- Job: carries a servo motor's torque into the first gear of a robot axis.
- Motor shaft: 35 mm, 43 long from its shoulder, with a 10 × 8 × 36 key and an M10 thread in the end. A 50 mm washer under that screw holds the pinion.
- Mating gears: module 4, 20° pressure angle, 40 mm wide, starting 2 mm beyond the shaft's shoulder. One kind has 70 teeth at 180 mm centres, the other 120 teeth at 280 mm.
- Torque: 53 N·m steady, 110 N·m peak, reversing, at up to 3,000 rpm.
- It must pass the motor's 114 mm register bore, so that motor and pinion come out together.
- Grease lubricated.
- 360 a year.

Both centre distances give 20 teeth, 80 mm on the pitch circle and 88 over the tips, which passes the 114 mm bore easily. The peak tooth force is 2,750 N, and on a 40 mm face the root sees roughly 55 MPa. Wear at 3,000 rpm matters more, so I choose 16MnCr5, turned, hobbed, case hardened and ground.

The width is 44: 2 mm beyond the gear on each side, and 1 mm longer than the shaft, so the end washer clamps the pinion and not the shaft's end.

The bore is 35.02 with a keyway 3.3 deep. Between keyway and tooth root 14 mm of steel remains. The key's flank carries 6.3 kN on 26 × 3 mm, about 80 MPa. There is no hub, because washer and shoulder already hold both faces.

The model, in FreeCAD:

```python
"""Pinion."""

import math
import FreeCAD as App
import Part
from FreeCAD import Vector

EDGE = 0.5  # chamfer of this pinion's bore

MODULE = 4
PRESSURE_ANGLE = 20
BACKLASH, ROOT_FILLET = 0.2, 1.9
PINION_TEETH = 20
PINION_WIDTH = 44
KEY = (10, 8, 25)  # DIN 6885 A for a shaft of 35; only the width is used here, and the motor's own key is 36 long, not 25
KEYWAY_HUB = 3.3


def half_tooth(teeth, module, r, backlash=BACKLASH):
    """Half the angle that an involute tooth fills at radius r."""
    involute = lambda angle: math.tan(angle) - angle
    base = module * teeth / 2 * math.cos(math.radians(PRESSURE_ANGLE))
    return (math.pi / 2 - backlash / module) / teeth + involute(math.radians(PRESSURE_ANGLE)) - involute(math.acos(min(base / r, 1)))


def point(r, angle):
    return Vector(r * math.cos(angle), r * math.sin(angle), 0)


def line(start, end):
    return Part.LineSegment(start, end).toShape()


def arc(start, middle, end):
    return Part.Arc(start, middle, end).toShape()


def spline(points):
    curve = Part.BSplineCurve()
    curve.interpolate(points)
    return curve.toShape()


def tangent_middle(start, tangent, end):
    """The middle of the arc that leaves start along the unit vector tangent and stops at end."""
    chord = end - start
    toward = tangent + chord / chord.Length
    return start + toward * (chord.Length / toward.dot(toward))


def toothed(teeth):
    """The face of a spur gear, with a tooth on +x."""
    tip, root = MODULE * (teeth / 2 + 1), MODULE * (teeth / 2 - 1.25)
    foot = MODULE * teeth / 2 * math.cos(math.radians(PRESSURE_ANGLE))
    radii = [foot + (tip - foot) * share for share in (0, 0.12, 0.35, 0.65, 1)]
    edges, step, gap = [], 2 * math.pi / teeth, half_tooth(teeth, MODULE, foot)
    blend = ROOT_FILLET
    for k in range(teeth):
        rising, falling = [[point(r, k * step + side * half_tooth(teeth, MODULE, r)) for r in radii] for side in (-1, 1)]
        floor = [point(root, k * step + angle) for angle in (gap + blend / root, step / 2, step - gap - blend / root)]
        left, right = k * step + gap, (k + 1) * step - gap
        down, up = point(root + blend, left), point(root + blend, right)
        edges += [
            spline(rising),
            arc(rising[-1], point(tip, k * step), falling[-1]),
            spline(falling[::-1]),
            line(point(foot, left), down),
            arc(down, tangent_middle(down, -point(1, left), floor[0]), floor[0]),
            arc(*floor),
            arc(floor[-1], tangent_middle(up, -point(1, right), floor[-1]), up),
            line(up, point(foot, right)),
        ]
    return Part.Face(Part.Wire(edges))


def hub_keyway(d, a, b, over=1):
    return Part.makeBox(d / 2 + KEYWAY_HUB, KEY[0], b - a + 2 * over, Vector(0, -KEY[0] / 2, a - over))


MOTOR_SHAFT = 35

d = MOTOR_SHAFT + 0.02
gear = toothed(PINION_TEETH).extrude(Vector(0, 0, PINION_WIDTH))

profile = Part.makePolygon([
    Vector(0, 0, 0),
    Vector(d / 2 + EDGE, 0, 0),
    Vector(d / 2, 0, EDGE),
    Vector(d / 2, 0, PINION_WIDTH - EDGE),
    Vector(d / 2 + EDGE, 0, PINION_WIDTH),
    Vector(0, 0, PINION_WIDTH),
    Vector(0, 0, 0),
])
bore = Part.Face(profile).revolve(Vector(0, 0, 0), Vector(0, 0, 1), 360)

result = gear.cut(bore).cut(hub_keyway(d, 0, PINION_WIDTH))
Part.show(result)
```
